At each end of a robot's carbon rod, this fitting joins an 8 mm tube to a plastic cup liner that sits sideways on a ball. Measured along the rod from the ball's centre, the tube ends at 26.5 mm, and a 3 mm cross pin at 16 mm takes 80 N of spring pull toward the cup's open side; the liner is 12.05 mm across with a 5 mm back corner, reaches 6 mm behind the ball's centre and 1 mm past it, and must be removable. The rod pulls or pushes with up to 750 N and leans 44° either way, when the springs' yoke crosses the open side 8 mm from the ball's centre and under 2 mm from the rod's axis; 1,200 fittings are needed a year, and each must be light.

The part moves with every pick, so it is turned from 6061-T6 and anodised, with the cup and cross hole machined afterwards. The head is 17 mm across, which leaves 2.5 mm of wall at the sides of the 12 mm liner seat, 2.2 mm at the head's flat end and 2.1 mm behind the seat's round corner. It runs into an 8 mm neck with a 10 mm radius.

The open face lies 1 mm past the ball's centre, so the rod's force bears on a short straight wall and not on the rim. The same flat runs on into the neck and lets the yoke pass at full lean.

The tube's bore is 8.2 mm, for a 0.1 mm bond line, over 13.5 mm of tube: 750/(π × 8 × 13.5) = 2.2 MPa in the glue. The tube stops 0.5 mm short of the bore's floor, so a jig can set the rod's length. A 2 mm hole behind the liner lets a pin push it out.

The part in CadQuery (millimetres):

```python
"""Socket. The ball's centre is the origin, the rod leaves along z, and the cup opens toward +x. It wraps half the ball, and the springs hold it on."""

import math
import cadquery as cq

LEAD_IN = 0.4                               # at the mouth of the tube's bore and on the outer edge of that end
SOCKET_D, SOCKET_CROWN, SOCKET_L, SOCKET_NECK, SOCKET_BLEND, SOCKET_FLAT_R, SOCKET_FLAT_BLEND = 17, 8.2, 40, 8, 10, 13, 2
FERRULE_D, FERRULE_AT, FERRULE_CONE = 11, 26, 3
LINER_D = 12
LINER_L = 6
LINER_CORNER = 5
SKIRT = 1                                                   # cup and liner run on straight past the ball's equator, so the rod's force bears clear of the rim
MOUTH_LEAD = 0.3
PUSH_OUT_D = 2
TUBE_D = 8
BOND_LINE = 0.1
BORE_AT = 26
ANCHOR_AT = 16
ANCHOR_D = 3


def socket_body():
    r = SOCKET_D / 2
    crown = (math.sqrt(r ** 2 - SOCKET_CROWN ** 2), -SOCKET_CROWN)
    # the blend's centre, clear of the ball and the neck by its radius
    blend_x = SOCKET_NECK / 2 + SOCKET_BLEND
    blend_z = math.sqrt((r + SOCKET_BLEND) ** 2 - blend_x ** 2)
    k = r / (r + SOCKET_BLEND)
    return (
        cq.Workplane("XZ")
        .moveTo(0, -SOCKET_CROWN)
        .lineTo(*crown)
        .threePointArc((r, 0), (k * blend_x, k * blend_z))
        .tangentArcPoint((SOCKET_NECK / 2, blend_z), relative=False)
        .lineTo(SOCKET_NECK / 2, FERRULE_AT - FERRULE_CONE)
        .lineTo(FERRULE_D / 2, FERRULE_AT)
        .lineTo(FERRULE_D / 2, SOCKET_L - LEAD_IN)
        .lineTo(FERRULE_D / 2 - LEAD_IN, SOCKET_L)
        .lineTo(0, SOCKET_L)
        .close()
        .revolve(360, (0, 0), (0, 1))
    )


def liner_seat():
    """The room of the liner's seat about x: a land, a round corner and a flat floor."""
    r = LINER_D / 2
    return (
        cq.Workplane("XY")
        .moveTo(-LINER_L, 0)
        .lineTo(-LINER_L, r - LINER_CORNER)
        .tangentArcPoint((-LINER_L + LINER_CORNER, r), relative=False)
        .lineTo(SKIRT - MOUTH_LEAD, r)
        .lineTo(SKIRT, r + MOUTH_LEAD)
        .lineTo(SKIRT, 0)
        .close()
        .revolve(360, (0, 0), (1, 0))
    ) if LINER_CORNER == 0 else (
        cq.Workplane("XY")
        .moveTo(-LINER_L, 0)
        .lineTo(-LINER_L, r - LINER_CORNER)
        .threePointArc(
            (-LINER_L + LINER_CORNER * (1 - math.sqrt(0.5)), r - LINER_CORNER * (1 - math.sqrt(0.5))),
            (-LINER_L + LINER_CORNER, r),
        )
        .lineTo(SKIRT - MOUTH_LEAD, r)
        .lineTo(SKIRT, r + MOUTH_LEAD)
        .lineTo(SKIRT, 0)
        .close()
        .revolve(360, (0, 0), (1, 0))
    )


cup = (
    cq.Workplane("YZ", origin=(SKIRT, 0, 0))
    .circle(SOCKET_FLAT_R)
    .extrude(SOCKET_D)
    .faces("<X").edges().fillet(SOCKET_FLAT_BLEND)
    .union(liner_seat())
)
push_out = cq.Workplane("YZ").circle(PUSH_OUT_D / 2).extrude(SOCKET_D, both=True)
anchor = cq.Workplane("XZ", origin=(0, 0, ANCHOR_AT)).circle(ANCHOR_D / 2).extrude(SOCKET_D, both=True)

result = (
    socket_body()
    .faces(">Z").workplane(origin=(0, 0, SOCKET_L))
    .hole(TUBE_D + 2 * BOND_LINE, SOCKET_L - BORE_AT)
    .faces(">Z").edges(cq.selectors.RadiusNthSelector(0)).chamfer(LEAD_IN)
    .cut(cup)
    .cut(push_out)                                          # a pin through it pushes a worn liner out, with about 40 N
    .cut(anchor)
)
```
